The rotor core of an eight-pole servo motor is a 105 mm stack of these sheets, shrunk on a 50 mm shaft and turning at 3000 rpm. Round the axis it carries magnets 32 mm wide and 4.95 mm thick, flat underneath, whose crowns may reach 49 mm radius; they stand in three rows, each turned 5° from the next, while four straight 4 mm tie rods run through all rows at 35 mm radius, in line with magnet centres of the middle row. The field in the sheet is nearly steady, low inertia helps, and 4,000 stacks a year are planned.

A steady field causes little loss, so 0.5 mm M400-50A will do: 210 sheets a stack, or 840,000 a year, stamped in a progressive die from strip with bonding varnish.

- **Magnet seats:** eight flats, 44 mm from the axis. With a 0.05 mm bond line the crown comes to 49 mm. Nibs 1 mm high stand 32.2 mm apart and place each magnet sideways.
- **Holes:** eight of 11 mm at 35 mm radius. A row turned by 5° moves its holes by 35 × 0.0873 = 3.1 mm, and a 4 mm rod has 3.5 mm to each side, so one sheet serves all three rows.
- **Their place:** behind the magnets' centres, where the ring carries least flux. They also take mass out. 3.5 mm of steel stays under the magnet and 4.5 mm toward the shaft.

CAD program (FreeCAD, mm):

```python
"""Rotor lamination. A flat for each magnet, with a nib between them."""

import FreeCAD as App
import Part
from FreeCAD import Vector

POLES = 8
ROTOR_SHEET = 0.5
CORE_FLAT, NIB_H, CORE_BORE = 44, 1, 50
MAGNET_W = 32
TIE_R = 35
LIGHTENING_D = 11

Z = Vector(0, 0, 1)
POLE_TURNS = [App.Rotation(Z, 360 / POLES * k) for k in range(POLES)]

POLE_SIDE = [
    Vector(CORE_FLAT + NIB_H, -MAGNET_W / 2 - 0.1, 0),
    Vector(CORE_FLAT, -MAGNET_W / 2 - 0.1, 0),
    Vector(CORE_FLAT, MAGNET_W / 2 + 0.1, 0),
    Vector(CORE_FLAT + NIB_H, MAGNET_W / 2 + 0.1, 0),
]
CORE_OUTLINE = [turn.multVec(p) for turn in POLE_TURNS for p in POLE_SIDE]

core = Part.Face(Part.makePolygon(CORE_OUTLINE + CORE_OUTLINE[:1])).extrude(Z * ROTOR_SHEET)
holes = [Part.makeCylinder(CORE_BORE / 2, ROTOR_SHEET)]
for turn in POLE_TURNS:
    holes.append(Part.makeCylinder(LIGHTENING_D / 2, ROTOR_SHEET, turn.multVec(Vector(TIE_R, 0, 0))))
lamination = core.cut(holes)

result = lamination
Part.show(result)
```
